The batteries and avionics of a patrol drone are reached through one large opening in the top of its nose. Design the cover.

- Datum: x aft from the nose, y from the centreline, z up from the ground, in mm.
- The opening runs from about x 106 to 752, symmetrical about the centreline. Its edge is cut through a 2 mm skin, leaning outward at 45° but not fore or aft, so the rear edge is upright; it follows z − y = 404 at x 122, 287 at x 170, 274 at x 240, 279 at x 480 and 320 at x 752. The corners at x 170 and 752 are rounded to a radius of 18, seen along the cut.
- The outside must continue the fuselage's surface.
- A foam gasket lies under the rim, on a flange that reaches 10 in from the opening's edge all round, and pushes up with about 30 N at each rear fastener.
- Latch keepers are bonded on near x 187, both sides; turning bars press on the rear edge at y ±70.
- Rain and sun; opened by hand before each flight.

The cover has to match a doubly curved nose over 650 mm and stay light enough to lift off with one hand. Vacuum-formed ASA sheet does both, and paints like the skin around it.

At 2 mm it is as thick as the fuselage skin, so inside and outside both run flush and the gasket meets one level. The rim is trimmed along the same slant as the opening. Pushing the hatch down therefore centres it sideways. The slant doesn't stop air load from pressing the steep flanks or the upright rear edge inward; the flange under the gasket does.

A gap of 0.5 mm all round allows for trimming error and paint. There are no ribs or screw holes: the keepers are bonded on and the turning bars press on the rear edge from outside, so nothing pierces the cover and lets rain in.

CAD program (CadQuery, mm):

```python
"""Front hatch."""

import math
import cadquery as cq

DRAFT_ANGLE = 2
DRAFT = math.tan(math.radians(DRAFT_ANGLE))
POD_ROWS = [
    (0, 366, 4, 363, 360), (15, 399, 36, 364, 346), (60, 455, 79, 366, 316), (140, 508, 121, 372, 291),
    (260, 548, 157, 387, 277), (400, 558, 175, 406, 271), (560, 544, 180, 430, 270), (720, 530, 184, 457, 271),
    (850, 526, 200, 463, 272), (1050, 527, 198, 458, 273), (1250, 519, 163, 443, 281), (1440, 500, 118, 418, 325),
]
POD_BACK = (0.6, 0.5, 0.22)  # fullness across, fullness upward, lean at the chine
POD_BELLY = (0.62, 0.5, 0.3)
POD_START, POD_END = 6, 1440
POD_WALL = 2
HATCH_GAP, HATCH_CORNER = 0.5, 8
HATCH_SLANT = 45  # the cut leans outward by this angle, so that a hatch pushed down centres itself sideways; the rear edge is upright
FRONT_HATCH = [(104, 352), (122, 286), (170, 203), (240, 194), (480, 197), (752, 226)]  # x, and across the slant
HATCH_FROM = 325  # where the cut starts, along the slant
SILL_IN = 10
FRAMES = [(182, 385), (432, 420), (720, 466.5), (1170, 446)]


def between(rows, x, warp=float):
    """The row at x, on curves that pass through the given rows and never overshoot them."""
    at = [warp(r[0]) for r in rows]
    k = max(0, min(len(rows) - 2, sum(a <= warp(x) for a in at) - 1))
    h = at[k + 1] - at[k]
    t, out = (warp(x) - at[k]) / h, []
    for i in range(1, len(rows[0])):
        p, q, r = ((rows[j + 1][i] - rows[j][i]) / (at[j + 1] - at[j]) for j in (max(k - 1, 0), k, min(k + 1, len(rows) - 2)))
        a, b = (2 * u * v / (u + v) if u * v > 0 else 0 for u, v in ((p, q), (q, r)))
        out.append((1 + 2 * t) * (1 - t) ** 2 * rows[k][i] + t * (1 - t) ** 2 * h * a + t * t * (3 - 2 * t) * rows[k + 1][i] + t * t * (t - 1) * h * b)
    return out


def bezier(poles, t):
    return sum((p * w for p, w in zip(poles, ((1 - t) ** 3, 3 * t * (1 - t) ** 2, 3 * t * t * (1 - t), t ** 3))), cq.Vector())


def spline(points):
    return cq.Edge.makeSpline(points, parameters=list(range(len(points))))


def inward(surface, x, t, depth, way):
    """The step, in the plane across x, that leads depth under a surface."""
    normal = (surface(x + 0.05, t) - surface(x - 0.05, t)).cross(surface(x, t + 1e-4) - surface(x, t - 1e-4)).normalized() * -way
    across = cq.Vector(0, normal.y, normal.z)
    return across.normalized() * (depth / across.Length)


def pod_curve(x, way, t):
    """A point of the fuselage's back (way 1) or belly (-1), from the middle (t 0) to the chine (1)."""
    top, wide, chine, belly = between(POD_ROWS, x, lambda v: math.sqrt(max(v, 0)))
    z, (across, up, lean) = (top, POD_BACK) if way > 0 else (belly, POD_BELLY)
    return bezier([cq.Vector(x, 0, z), cq.Vector(x, across * wide, z - way * across * wide * DRAFT),
                   cq.Vector(x, wide - lean * up * abs(z - chine), chine + up * (z - chine)), cq.Vector(x, wide, chine)], t)


def pod_points(x, depth=0):
    """The back's and the belly's points at x, depth under the skin."""
    stops = [k / 8 for k in range(9)]
    sides = [[pod_curve(x, way, t) for t in stops] for way in (1, -1)]
    if depth:
        steps = [[inward(lambda u, v: pod_curve(u, way, v), x, t, depth, way) for t in stops] for way in (1, -1)]
        a, b = steps[0][-1], steps[1][-1]
        turn = a.y * b.z - a.z * b.y
        corner = cq.Vector(0, (a.dot(a) * b.z - b.dot(b) * a.z) / turn, (b.dot(b) * a.y - a.dot(a) * b.y) / turn)
        for side, step in zip(sides, steps):
            step[0], step[-1] = cq.Vector(0, 0, step[0].z), corner
            side[:] = [p + s for p, s in zip(side, step)]
    return sides


def pod_body(depth=0, start=POD_START, end=POD_END, count=46):
    """The right half of the pod without its wing stub, through sections that crowd at both ends; one that falls close to a frame is moved onto it."""
    wires = []
    for k in range(count + 1):
        x = (start ** 0.5 + (end ** 0.5 - start ** 0.5) * (k / count - 0.14 * math.sin(2 * math.pi * k / count))) ** 2
        back, belly = pod_points(next((at for at, _ in FRAMES if abs(at - x) < 0.02 * at), x), depth)
        wires.append(cq.Wire.assembleEdges([spline(back), spline(belly[::-1]), cq.Edge.makeLine(belly[0], back[0])]))
    return cq.Workplane(obj=cq.Solid.makeLoft(wires))


def hatch_outline(grow=0):
    """The right half of a hatch opening as seen along the slant (y is down the flank), running on past the middle."""
    p = [cq.Vector(x, -v, 0) for x, v in FRONT_HATCH]
    ends = [p[-1], cq.Vector(p[-1].x, -440, 0), cq.Vector(p[0].x, -440, 0), p[0]]
    outline = cq.Wire.assembleEdges([
        cq.Edge.makeThreePointArc(*p[:3]),
        cq.Edge.makeLine(p[2], p[3]),
        cq.Edge.makeThreePointArc(*p[3:]),
        *(cq.Edge.makeLine(a, b) for a, b in zip(ends, ends[1:])),
    ])
    outline = outline.fillet2D(SILL_IN + HATCH_CORNER, [v for v in outline.Vertices() if v.Y > -300])
    return outline.offset2D(grow)[0] if grow else outline


def hatch_prism(grow=0):
    slant = cq.Vector(0, math.sin(math.radians(HATCH_SLANT)), math.cos(math.radians(HATCH_SLANT)))
    plane = cq.Plane(slant * HATCH_FROM, (1, 0, 0), slant)
    return cq.Workplane(obj=cq.Solid.extrudeLinear(hatch_outline(grow).moved(plane.location), [], slant * 220))


result = (
    pod_body()
    .intersect(hatch_prism(-HATCH_GAP))
    .cut(pod_body(POD_WALL, POD_START - POD_WALL, POD_END + 4 * POD_WALL))
    .mirror("XZ", union=True)
)
```
